- Job: darken a slotted optical sensor when a belt-driven carriage nears the end of its stroke, so that the axis finds its zero.
- Datum: centre of the carriage's underside; x along the travel, y across, z up.
- Carriage: two M3 threads at x ±5, y −9.
- Sensor: fixed slot 5 mm wide, centred on y −18.5, open at the top at z −12.5, floor at z −21.5. The carriage finds its zero at the −x end of its stroke; there the light beam is at x −2.
- The carriage can overrun by 9 mm into a buffer; the beam must stay dark there.
- A belt runs alongside, its back at y −10.5 and its top edge at z −8.
- Load: its own weight at up to 600 mm/s. Dry, under a cover.
- 400 a year.

The slot leaves little side room, so the flag has to be thin and stiff. I cut it from 1.2 mm DC01 and bend it once; zinc protects it. The upper leg lies flat against the carriage on its two screws, above the belt. The other leg hangs down with its middle at y −18.5, which leaves 1.9 mm to each side of the slot.

It ends at z −19. That is 6.5 mm into the slot and 2.5 mm above its floor.

The width along the travel comes from the overrun. At 20 mm, the leading edge reaches the beam 8 mm before the end of the stroke. The trailing edge would pass it only after 12 mm of overrun, so a carriage pressed 9 mm into its buffer still reads as home. The screws are tightened before the carriage goes onto its axis, because the belt then runs 6.8 mm below the upper leg and leaves no room for a key. The 3.4 mm holes let the flag's ends stand at most 0.4 mm off to the side, which still leaves 1.5 mm in the slot.

The part in build123d (millimetres):

```python
"""Home vane."""

from build123d import *

def both(a):
    return -a, a


def grid(us, vs):
    return [(u, v) for u in us for v in vs]


CLEAR = {3: 3.4, 4: 4.5, 5: 5.5, 6: 6.6, 8: 9}  # ISO 273 medium
SHEET = 1.2
SENSOR_V = -18.5
VANE_SCREWS = grid(both(5), [-9])
X, Y, Z = Vector(1, 0, 0), Vector(0, 1, 0), Vector(0, 0, 1)
ADD, CUT = Mode.ADD, Mode.SUBTRACT
STANDING = (Align.CENTER, Align.CENTER, Align.MIN)


def on_z(z, points):
    return [(x, y, z) for x, y in points]


def facing(point, way):
    return Plane(point, z_dir=way).location


def outline(corners):
    """A sketch through corners (u, v) or (u, v, radius)."""
    with BuildSketch(mode=Mode.PRIVATE) as sketch:
        with BuildLine():
            Polyline([c[:2] for c in corners], close=True)
        make_face()
        for u, v, radius in (c for c in corners if len(c) > 2 and c[2]):
            fillet(sketch.vertices().sort_by_distance((u, v, 0))[0], radius)
    return sketch.sketch


def prism(axis, corners, span, mode=ADD):
    """An outline extruded along an axis; its corners are in the other two coordinates."""
    plane = Plane.YZ if axis == X else Plane.XZ if axis == Y else Plane.XY
    extrude(Pos(axis * min(span)) * (plane * outline(corners)), max(span) - min(span), dir=axis, mode=mode)


def folded(axis, path, span, t=SHEET, radius=None):
    """A strip of sheet bent along a path, with the metal on the path's left."""
    points, radius = [Vector(p) for p in path], radius or t
    lefts = [Z.cross(b - a).normalized() for a, b in zip(points, points[1:])]
    near, far = [], []
    for p, a, b in zip(points, lefts[:1] + lefts, lefts + lefts[-1:]):
        q, turn = p + (a + b) * (t / (1 + a.dot(b))), round(a.cross(b).Z, 6)
        near.append((p.X, p.Y, turn and radius + t * (turn > 0)))
        far.append((q.X, q.Y, turn and radius + t * (turn < 0)))
    prism(axis, near + far[::-1], span)


def bosses(points, way, d, length, mode=ADD):
    with Locations(*[facing(p, way) for p in points]):
        Cylinder(d / 2, length, align=STANDING, mode=mode)


def holes(points, way, d, depth):
    bosses(points, way, d, depth, CUT)


with BuildPart() as p:
    v = SENSOR_V - SHEET / 2
    folded(X, [(-4, 0), (v, 0), (v, -19)], both(10))
    holes(on_z(0, VANE_SCREWS), -Z, CLEAR[3], SHEET)

result = p.part
```
